- Holds a knob actuator's micro servo; plugs onto a two-legged bracket by hand.
- Datum: knob axis, and the open rim as height 0.
- Servo, inserted from the rim: case 22.8 x 12.2 mm, its middle 5.5 off the axis, front at 21.5. Tabs span 32.2, seat at 17.2, holes 27.8 apart. Its 11.6 mm boss on the axis and a 5.6 mm one 6.2 toward the servo's middle reach 25.8.
- Lid: 41 x 17.5, centred on the servo. Two 2 mm screws, 36.4 apart, enter 6 mm.
- Bracket legs: 17.5 wide, from 11 to 15 off the axis, starting at 27. Grooves run 14 deep: mouth flared 0.4, neck 7.9, undercut 11.6 off the axis to 12.2 wide at 25 degrees, back at 13.8. A notch 2.2 in reaches 14.1.
- Loads: 0.18 N m about the axis; 30 N sideways at the lid, 30 mm from the legs.
- 400 a year, indoors, to 50 °C.

The servo drops in from one side and the bracket grips the other, so I make one deep tray with two tongues on its floor. At 400 a year it is printed in PETG, standing on its rim. The tongues then rise freely, and the support under floor and ledges pulls out through the opening.

The pocket clears the case by 0.2 mm a side and leaves side walls of 2.45 mm. Ledges at 17.2 mm take the tabs. The end walls are 4.2 mm thick, to hold 1.6 mm pilot holes for the lid's screws.

Stubs 4 mm long meet the legs. They move the seam off the floor and leave room for 1 mm root radii. Each tongue runs 12 mm into its groove and widens from 7.5 to 12 mm, so a side load cannot splay the legs. Its root is flared by 0.4 mm, because bending there pulls the layers apart. A 0.4 mm ridge springs the leg out by 0.3 mm and drops into the notch.

CAD program (CadQuery, mm):

```python
"""Box."""

import math
import cadquery as cq

THICK = 17.5
BOX_LENGTH = 41
FRAME_WIDTH = 30
AXIS_HEIGHT = FRAME_WIDTH / 2
BOX_MIDDLE = BOX_LENGTH / 2 - AXIS_HEIGHT
EDGE_R = 1
EDGE_BREAK = 0.2
LEAD_IN = 0.4
LID_THICK = 3
LID_SCREW_PITCH = 36.4
RECESS_DEPTH = 1.6
BOX_DEPTH = 23
STUB_LENGTH = 4
STUB_ROOT_R = 1
LEG_THICK = 4
WINDOW_WIDTH = FRAME_WIDTH - 2 * LEG_THICK
TONGUE_WIDTH, TONGUE_LENGTH, TONGUE_PROUD, TONGUE_TIP_R = 7.5, 12, 1, 1.5
TONGUE_SUNK = 2.7
TONGUE_ROOT = 0.4
DOVETAIL_WIDTH, DOVETAIL_NECK, DOVETAIL_ANGLE, DOVETAIL_NOSE = 12, 0.6, 25, 1
LEG_GIVE = 0.2  # further room behind the groove's lips, which lets the leg spring out over the ridge
DETENT_AT, DETENT_HEIGHT, DETENT_LAND, DETENT_RAMP, DETENT_WIDTH = 2, 0.4, 0.4, 30, 3
FLOOR_THICK = 1.2
SERVO_PLAY, SERVO_END_PLAY = 0.2, 0.4
PILOT_D, PILOT_MOUTH_D, LID_PILOT_DEPTH = 1.6, 2.1, 7.4
SERVO_LENGTH = 22.8
SERVO_WIDTH = 12.2
SERVO_R = 0.6
TAB_SPAN = 32.2
TAB_SEAT = 18.4
TAB_PITCH = 27.8
BOSS_D = 11.6
IDLER_BOSS_D, IDLER_AT = 5.6, 6.2
SERVO_AT = LID_THICK - RECESS_DEPTH + SERVO_END_PLAY
LEDGE = SERVO_AT + TAB_SEAT - LID_THICK
LID_SCREWS = [(0, BOX_MIDDLE + side * LID_SCREW_PITCH / 2) for side in (-1, 1)]
TAB_SCREWS = [(0, BOX_MIDDLE + side * TAB_PITCH / 2) for side in (-1, 1)]
TONGUE_INNER = WINDOW_WIDTH / 2 - TONGUE_PROUD
TONGUE_OUTER = WINDOW_WIDTH / 2 + TONGUE_SUNK


def dovetail_outline(grow, relief, give):
    """Section of a tongue's dovetail in the XY plane, from its neck outward; grow moves every face out, relief only its sides, and give sets its flanks back."""
    slope = math.radians(DOVETAIL_ANGLE)
    neck, head = TONGUE_WIDTH / 2 + grow, DOVETAIL_WIDTH / 2 + grow + relief
    start = WINDOW_WIDTH / 2 + DOVETAIL_NECK + give - grow / math.cos(slope) + grow * math.tan(slope)
    half = [(neck, start), (head, start + (head - neck) * math.tan(slope)), (head, TONGUE_OUTER + grow)]
    return half + [(-x, y) for x, y in reversed(half)]


def dovetails(*stations, give=0.0):
    """Both dovetails, through stations of (z, grow, relief)."""
    sections = [
        cq.Wire.makePolygon([cq.Vector(x, y, z) for x, y in dovetail_outline(grow, relief, give)], close=True)
        for z, grow, relief in stations
    ]
    return cq.Workplane(obj=cq.Solid.makeLoft(sections, True)).mirror("XZ", union=True)


def detent_outline(at, land):
    """Section of the ridge on a tongue, or of its notch, in the YZ plane."""
    foot = land / 2 + DETENT_HEIGHT / math.tan(math.radians(DETENT_RAMP))
    crest = TONGUE_OUTER + DETENT_HEIGHT
    return [(TONGUE_OUTER, at - foot), (crest, at - land / 2), (crest, at + land / 2), (TONGUE_OUTER, at + foot)]


seam, tip = BOX_DEPTH + STUB_LENGTH, BOX_DEPTH + STUB_LENGTH + TONGUE_LENGTH
outer, inner, far = FRAME_WIDTH / 2, WINDOW_WIDTH / 2, BOX_LENGTH - AXIS_HEIGHT

# The leg stubs are flush with the sides, and blended into the floor
box = (
    cq.Workplane("YZ", origin=(-THICK / 2, 0, 0))
    .moveTo(-outer, 0)
    .lineTo(far, 0)
    .lineTo(far, BOX_DEPTH)
    .lineTo(outer + STUB_ROOT_R, BOX_DEPTH)
    .tangentArcPoint((outer, BOX_DEPTH + STUB_ROOT_R), relative=False)
    .lineTo(outer, seam)
    .lineTo(inner, seam)
    .lineTo(inner, BOX_DEPTH + STUB_ROOT_R)
    .tangentArcPoint((inner - STUB_ROOT_R, BOX_DEPTH), relative=False)
    .lineTo(-inner + STUB_ROOT_R, BOX_DEPTH)
    .tangentArcPoint((-inner, BOX_DEPTH + STUB_ROOT_R), relative=False)
    .lineTo(-inner, seam)
    .lineTo(-outer, seam)
    .close()
    .extrude(THICK)
)
box = (
    box.edges()
    .filter(lambda e: EDGE_BREAK < e.Center().z < seam - EDGE_BREAK)
    .filter(lambda e: abs(e.Center().x) > THICK / 2 - EDGE_BREAK or e.Center().y > far - EDGE_BREAK)
    .fillet(EDGE_R)
)
box = box.faces("<Z or >Z").edges().chamfer(EDGE_BREAK)

# Tongues carry the reaction torque into the bracket
tongues = (
    cq.Workplane("XY", origin=(0, 0, BOX_DEPTH))
    .rarray(1, TONGUE_INNER + TONGUE_OUTER, 1, 2)
    .rect(TONGUE_WIDTH, TONGUE_OUTER - TONGUE_INNER)
    .extrude(STUB_LENGTH + TONGUE_LENGTH)
    .edges("|Y and >Z").fillet(TONGUE_TIP_R)
    .faces("|Y").edges("not <Z").chamfer(LEAD_IN)
)
box = box.union(tongues)

# Inside the legs each tongue widens to a dovetail, which ties both legs to the box; its root is flared and its nose tapered
box = box.union(
    dovetails((seam, TONGUE_ROOT, 0), (seam + TONGUE_ROOT, 0, 0), (tip - DOVETAIL_NOSE, 0, 0), (tip, -EDGE_BREAK, 0), give=LEG_GIVE)
)

# A ridge on each dovetail springs its leg outward and clicks in; the pair lets go at 10 N, or up to 60 N where the grooves print tight
ridges = (
    cq.Workplane("YZ", origin=(-DETENT_WIDTH / 2, 0, 0))
    .polyline(detent_outline(seam + DETENT_AT, DETENT_LAND))
    .close()
    .extrude(DETENT_WIDTH)
    .mirror("XZ", union=True)
)
box = box.union(ridges)

# Servo pocket: channels for the tabs end in two ledges
for length, depth in ((TAB_SPAN, LEDGE), (SERVO_LENGTH, BOX_DEPTH - FLOOR_THICK)):
    pocket = (
        cq.Workplane("XY", origin=(0, BOX_MIDDLE, 0))
        .rect(SERVO_WIDTH + 2 * SERVO_PLAY, length + 2 * SERVO_PLAY)
        .extrude(depth)
        .edges("|Z").fillet(SERVO_R)
    )
    box = box.cut(pocket)
box = box.newObject(box.faces("<Z").val().innerWires()[0].Edges()).chamfer(LEAD_IN)
box = box.cut(
    cq.Workplane("XY", origin=(0, BOX_MIDDLE, LEDGE))
    .rect(SERVO_WIDTH, SERVO_LENGTH + 2 * (SERVO_PLAY + LEAD_IN))
    .extrude(LEAD_IN, taper=45)
)

# The gear boss centres the servo in the floor
boss = (
    cq.Workplane("XY", origin=(0, 0, BOX_DEPTH))
    .circle(BOSS_D / 2 + SERVO_PLAY)
    .extrude(-FLOOR_THICK)
)
idler_boss = (
    cq.Workplane("XY", origin=(0, IDLER_AT / 2, BOX_DEPTH))
    .slot2D(IDLER_AT + IDLER_BOSS_D + 2 * SERVO_PLAY, IDLER_BOSS_D + 2 * SERVO_PLAY, 90)
    .extrude(-FLOOR_THICK)
)
box = box.cut(boss.union(idler_boss))

# Pilot holes for the thread-forming screws
for places, face, depth in ((LID_SCREWS, 0, LID_PILOT_DEPTH), (TAB_SCREWS, LEDGE, BOX_DEPTH - LEDGE)):
    pilot = (
        cq.Workplane("XZ")
        .polyline([(0, 0), (PILOT_MOUTH_D / 2, 0), (PILOT_D / 2, LEAD_IN), (PILOT_D / 2, depth), (0, depth)])
        .close()
        .revolve(360, (0, 0, 0), (0, 1, 0))
    )
    for x, y in places:
        box = box.cut(pilot.translate((x, y, face)))

result = box
```
